A welded arm link has a triangular window through its two side plates. Above the window the link is open from below, and twists too easily. Close it along the window's sloping edge.

Distances in mm, along from the link's inner pivot and up from the middle of its outer end:
- Side plates: 6.35 thick, inner faces 38.1 apart.
- Window's upper corner: 90 along, 118 up. From there its edge falls 132 over 445.
- At the corner the new piece covers the top of an upright liner, 4.76 thick, that ends at 90 along.
- At the other end it meets an upright bulkhead with its face at 444.
- The link's top strap, 4.76 thick, runs above, nowhere closer than 29 to the sloping edge.
- Load: 1.5 kNm of twist in the link, of which the part above the window may take half.
- Indoors, painted with the link. One per machine, 40 a year.

A flat strip turns the open channel above the window into a box, and a closed box is far stiffer in twist. I cut it by laser from 4.76 mm S355, so that it can be welded along both side plates.

It is 38.1 wide, to fill the space between them, and 372.6 long. The upper end reaches 4.76 back past the window's corner, over the top of the upright liner. The lower end stops at the bulkhead.

The box is shallowest near the window's corner, where it encloses about 1,320 mm² between the middles of its walls. Half the link's twist gives 0.75e6 / (2 x 1,320 x 4.76) = 60 MPa in the strip. Each mm of weld passes on 284 N, which is 95 MPa in a weld with a 3 mm throat. Both are well within S355's strength.

The model, in CadQuery:

```python
"""Upper liner, drawn level. x runs from the window's upper corner down its sloping edge, z squarely up from that edge."""

import math
import cadquery as cq

STRAP = 4.76
HEAVY = 6.35
TUBE_W = 50.8
WINDOW_FROM = 90
WINDOW_TO = 535
WINDOW_LOW = -14
WINDOW_HIGH = 118
WINDOW_FALL = math.atan2(WINDOW_HIGH - WINDOW_LOW, WINDOW_TO - WINDOW_FROM)
CHEEK_T = HEAVY
INSIDE = TUBE_W / 2 - CHEEK_T
LINER_END = 444

reach = (LINER_END - WINDOW_FROM - STRAP * math.sin(WINDOW_FALL)) / math.cos(WINDOW_FALL)

result = (
    cq.Workplane("XY", origin=(-STRAP, 0, 0))
    .box(reach + STRAP, 2 * INSIDE, STRAP, centered=(False, True, False))
)
```
